- Front skin of a singing humanoid's trunk. It holds two cameras and lets a loudspeaker be heard.
- Datum: centre plane, the frame's front face, the shoulder axis.
- Frame threads, M3: 67 mm to each side, 156 down; 53 left, 67 down.
- Loudspeaker: 40 mm cone, 117 down, reaching 34 mm forward.
- Depth camera, 20 × 84 × 20 mm: 107 left, 22 down, front 34.5 mm forward, with rear ears on its inboard side, screwed 17 mm inboard of its middle, 7 below and 15 above.
- Lens camera, 14.6 mm: 72 left, 20 down, front 37 mm forward, with rear ears screwed 11 mm above and below its middle.
- Both cameras' ears bear 16.5 mm forward, and take 2.2 mm tapping screws.
- Back shell meets it 65 mm behind the datum face, with joining points 125 aside, 163 down and 118 aside, 197 down.
- Neighbouring skins set the outline: 300 mm wide, 75 mm forward at most, from 216 down to 44 up beside the shoulders.
- The look may change between shows. 10 a year.

A skin that may change from show to show shouldn't depend on a mould, so it is sintered in PA12 and painted. The wall is 2.5 mm, but up to 7.5 mm along the breast's ridge, which stands out on the outside only.

At the cameras the breast slopes away, and the skin lies up to 40 mm behind the lenses. A flat-faced pod, 65 mm wide and 100 mm high, stands out there. It has a 12 × 82 mm window for the depth camera and a 15 mm hole for the lens. Both cameras screw from behind onto pads inside, so they come off with the chest. Left solid beside the depth camera, the pod would be 20.5 mm thick at the pads, and over 40 mm above them. So thick a lump cools slowly and may sink or warp, so the pod is hollow from behind, with 2.5 mm walls. Each pad is a boss round one of the ears' four screws: 7 mm for the depth camera, but 5.5 mm for the lens, where 7 mm would touch the lens's hole and break out under the pod.

The loudspeaker sounds through 49 holes of 3.4 mm on five arcs. Their 445 mm² is about a third of the cone's area, and the wall between them holds.

Three M3 screws fix the chest to the frame, the third on the camera side. Four tapping screws close the side seams. All sit in 6.6 mm wells within 10 mm bosses, so no head stands proud.

The part in CadQuery (millimetres):

```python
"""Chest. x runs to the robot's left, y to its back and z up from the floor; the brief's datum lies at x = 0, y = -48, z = 1642."""

import math
import cadquery as cq

FRONT = (0, -1, 0)
PILOT = {2.2: 1.7}  # for tapping screws in nylon
WALL = 2.5
BOSS_D = 10
GRIP = 4
WELL_D = 6.6
WELL_HOLE = 3.6
FRAME_FRONT = -45
PLATE_T = 3
CHEST_SCREWS, CHEST_SIDE_SCREWS = [(67, 1486), (-67, 1486), (53, 1575)], [(125, 1479), (118, 1445)]
SPEAKER_Z = 1525
SHOULDER = (198, 34, 1642)
TORSO = [(1420, -124, 124, -111, 101, 2, 2.4, 10), (1460, -131, 131, -116, 116, 2, 2.5, 12), (1505, -141, 141, -119, 130, 2, 2.6, 14), (1555, -150, 150, -114, 140, 2, 2.8, 22),
         (1590, -150, 150, -103, 143, 2.05, 2.8, 28), (1630, -150, 150, -84, 141, 2.1, 2.8, 36), (1662, -150, 150, -63, 134, 2.15, 2.8, 42), (1688, -147, 147, -44, 125, 2.2, 2.7, 46),
         (1703, -133, 133, -34, 119, 2, 2.5, 52), (1718, -112, 112, -29, 114, 1.85, 2.6, 62), (1738, -92, 92, -28, 107, 1.75, 2.6, 66), (1762, -70, 70, -30, 96, 1.8, 2.6, 58),
         (1790, -53, 53, -36, 78, 2, 2.4, 35), (1826, -46, 46, -40, 58, 2.1, 2, 10)]
CHEST_SEAM_Y = 17
POD_Y, CAMERA, LENS = -85, (107, 1620), (72, 1622)
CAMERA_PAD_Y, CAMERA_EARS, LENS_EARS = -64.5, [(-17, -7), (-17, 15)], [(0, 11), (0, -11)]
FAR = 400


def both(points):
    """A half outline and its mirror image."""
    return [*points, *((-p[0], *p[1:]) for p in reversed(points) if p[0])]


def outline(points):
    """A polygon; a third number rounds that corner."""
    corners = [p[:2] for p in points]
    sketch = cq.Sketch().polygon([*corners, corners[0]])
    for x, y, radius in (p for p in points if len(p) > 2):
        sketch = sketch.reset().vertices(cq.selectors.NearestToPointSelector((x, y, 0))).fillet(radius)
    return sketch.reset()


def prism(sketch, y, length=FAR):
    """An outline in x and z, drawn out to the front from y."""
    return cq.Workplane("XZ", origin=(0, y, 0)).placeSketch(sketch).extrude(length)


def rods(d, y, points, length=FAR):
    """Rods that run to the front from y, at points in x and z."""
    return cq.Workplane("XZ", origin=(0, y, 0)).pushPoints(points).circle(d / 2).extrude(length)


def section(z, x0, x1, y0, y1, front, back, mid, count, relief):
    """A closed curve at height z. Its front stands out by the relief."""
    fine = []
    for k in range(481):
        s, c = math.sin(k * math.tau / 480), math.cos(k * math.tau / 480)
        power, depth = (2 / back, y1 - mid) if c > 0 else (2 / front, y0 - mid)
        fine.append(((x0 + x1) / 2 + (x1 - x0) / 2 * math.copysign(abs(s) ** power, s), mid + depth * abs(c) ** power))
    run, points = [0], []
    for a, b in zip(fine, fine[1:]):
        run.append(run[-1] + math.dist(a, b))
    for k in range(count):
        s = run[-1] * (k / count)
        i = sum(r <= s for r in run) - 1
        x, y = (a + (b - a) * (s - run[i]) / (run[i + 1] - run[i]) for a, b in zip(fine[i], fine[i + 1]))
        points.append(cq.Vector(x, y - (relief(x, z) * min((mid - y) / (mid - y0) * 1.3, 1) if relief and y < mid else 0), z))
    return cq.Wire.assembleEdges([cq.Edge.makeSpline(points, periodic=True, parameters=list(range(count + 1)))])


def even(rows, step):
    """Rows at even steps, on curves that pass through the given ones and never overshoot them."""
    steps = [math.hypot(b[0] - a[0], max(abs(v - u) for u, v in zip(a[1:5], b[1:5]))) for a, b in zip(rows, rows[1:])]
    rates = [[(v - u) / h for u, v in zip(a, b)] for a, b, h in zip(rows, rows[1:], steps)]
    slopes = [rates[0], *([2 * p * q / (p + q) if p * q > 0 else 0 for p, q in zip(a, b)] for a, b in zip(rates, rates[1:])), rates[-1]]
    out, count = [], max(round(sum(steps) / step), 6)
    for i in range(count):
        s, k = i * sum(steps) / (count - 1), 0
        while k < len(steps) - 1 and s > steps[k]:
            s, k = s - steps[k], k + 1
        t, h = s / steps[k], steps[k]
        out.append([(1 + 2 * t) * (1 - t) ** 2 * a + t * (1 - t) ** 2 * h * p + t * t * (3 - 2 * t) * b + t * t * (t - 1) * h * q for a, b, p, q in zip(rows[k], rows[k + 1], slopes[k], slopes[k + 1])])
    return out


def body(rows, step=20, count=24, relief=None):
    """A smooth solid through rows."""
    return cq.Workplane(obj=cq.Solid.makeLoft([section(*row, count, relief) for row in even(rows, step)]))


def room(rows, step=20, wall=WALL):
    """The hollow inside body(rows). It runs out of both ends."""
    inner = []
    for k, row in enumerate(rows):
        a, b = rows[max(k - 1, 0)], rows[min(k + 1, len(rows) - 1)]
        inner.append([row[0], *(row[i] + wall * math.hypot(1, (b[i] - a[i]) / (b[0] - a[0])) * (1 if i % 2 else -1) for i in range(1, 5)), *row[5:]])
    inner[0][0] -= 1
    inner[-1][0] += 1
    return body(inner, step)


def wells(y, points):
    """Screw holes through the grip at y, with wells for the heads in front."""
    return rods(WELL_HOLE, y + GRIP, points, 2 * GRIP + 2).union(rods(WELL_D, y - GRIP, points))


def rod(d, at, way, length=FAR):
    return cq.Solid.makeCylinder(d / 2, length, cq.Vector(at), cq.Vector(way))


CHEST_FIXING_Y = FRAME_FRONT - PLATE_T
CHEST_TIES = [(s * x, z) for x, z in CHEST_SIDE_SCREWS for s in (1, -1)]
ARMPIT_Z = 1562

# The chest's edge from the front: under the arms, up beside the shoulders, and down to a point below the throat.
BIB = both([(200, 1400), (200, ARMPIT_Z), (147, ARMPIT_Z), (126, 1586, 12), (124, 1686), (74, 1673), (22, 1664, 20), (0, 1653)])


def breast_relief(x, z):
    """The ridge under the breast muscles, from armpit to breastbone."""
    above = z - 1556 - 32 * abs(x / 130) ** 1.5
    return 5 * math.exp(-((above / (9 if above > 0 else 28)) ** 2))


def front_shell():
    """The front of the hollow torso, with its bosses and screw wells."""
    # the side bosses run past the seam, which trims them flush
    bosses = rods(BOSS_D, CHEST_FIXING_Y, CHEST_SCREWS).union(rods(BOSS_D, CHEST_SEAM_Y + BOSS_D, CHEST_TIES))
    hollow = (
        body(TORSO, 9, 40, breast_relief)
        .cut(room(TORSO, 14).cut(bosses))
        .cut(wells(CHEST_FIXING_Y, CHEST_SCREWS))
        .cut(wells(CHEST_SEAM_Y, CHEST_TIES))
        .intersect(cq.Workplane("XY", origin=(0, 0, 1426)).box(2 * FAR, 2 * FAR, 500, centered=(True, True, False)))
    )
    for s in (1, -1):
        hollow = hollow.cut(cq.Workplane("YZ", origin=(s * 110, 0, 0)).center(*SHOULDER[1:]).circle(94 / 2).extrude(s * FAR))
    rib_arch = prism(outline(both([(70, 1410), (70, 1425), (46, 1428, 30), (26, 1455, 40)])), 0)
    piece = hollow.cut(rib_arch).intersect(prism(outline(BIB), CHEST_SEAM_Y))
    return cq.Workplane(obj=max(piece.solids().vals(), key=lambda solid: solid.Volume()))


def grille():
    """Holes before the loudspeaker, on five arcs that hang from a point."""
    return [(r * math.sin(a), SPEAKER_Z + 26 - r * math.cos(a)) for r, half, count in ((20, 50, 6), (29, 66, 11), (39, 68, 15), (49, 38, 11), (58, 17, 6))
            for a in (math.radians(half * (2 * k / (count - 1) - 1)) for k in range(count))]


def make_chest():
    x, z = CAMERA
    pod = outline([(LENS[0] - 15, z + 42, 8), (x + 15, z + 50, 12), (x + 15, z - 50, 13), (x - 15, z - 50, 13), (x - 15, z - 12, 6), (LENS[0] - 15, z - 12, 10)])
    pocket = cq.Sketch().face(pod.wires().val().offset2D(-WALL)[0])
    pod.reset()

    chest = front_shell().union(prism(pod, -20, -20 - POD_Y).cut(room(TORSO, 14, WALL / 2)))
    chest = chest.cut(prism(pocket, 0, -POD_Y - WALL))  # hollow from behind, so that no thick lump sinks or warps

    for (u, v), ears, d in ((CAMERA, CAMERA_EARS, 7), (LENS, LENS_EARS, 5.5)):  # the lens's bosses keep clear of its hole
        pads = [(u + i, v + j) for i, j in ears]
        chest = chest.union(rods(d, CAMERA_PAD_Y, pads, CAMERA_PAD_Y - POD_Y - WALL / 2))
        chest = chest.cut(rods(PILOT[2.2], CAMERA_PAD_Y, pads, 7))

    window = outline([(x - 6, z - 41, 5.5), (x + 6, z - 41, 5.5), (x + 6, z + 41, 5.5), (x - 6, z + 41, 5.5)])
    chest = chest.cut(prism(window, POD_Y + 2 * WALL))

    openings = [rod(d, (u, -52, v), FRONT) for d, u, v in ((15, *LENS), (5, LENS[0], z + 26), (3, 89, z + 26), (3, 89, z + 4), (6, 0, 1467), (5, 60, 1456), (5, -60, 1456))]
    openings += [rod(3.4, (u, -90, v), FRONT) for u, v in grille()]
    return chest.cut(cq.Workplane("XY").newObject(openings))


result = make_chest()
```
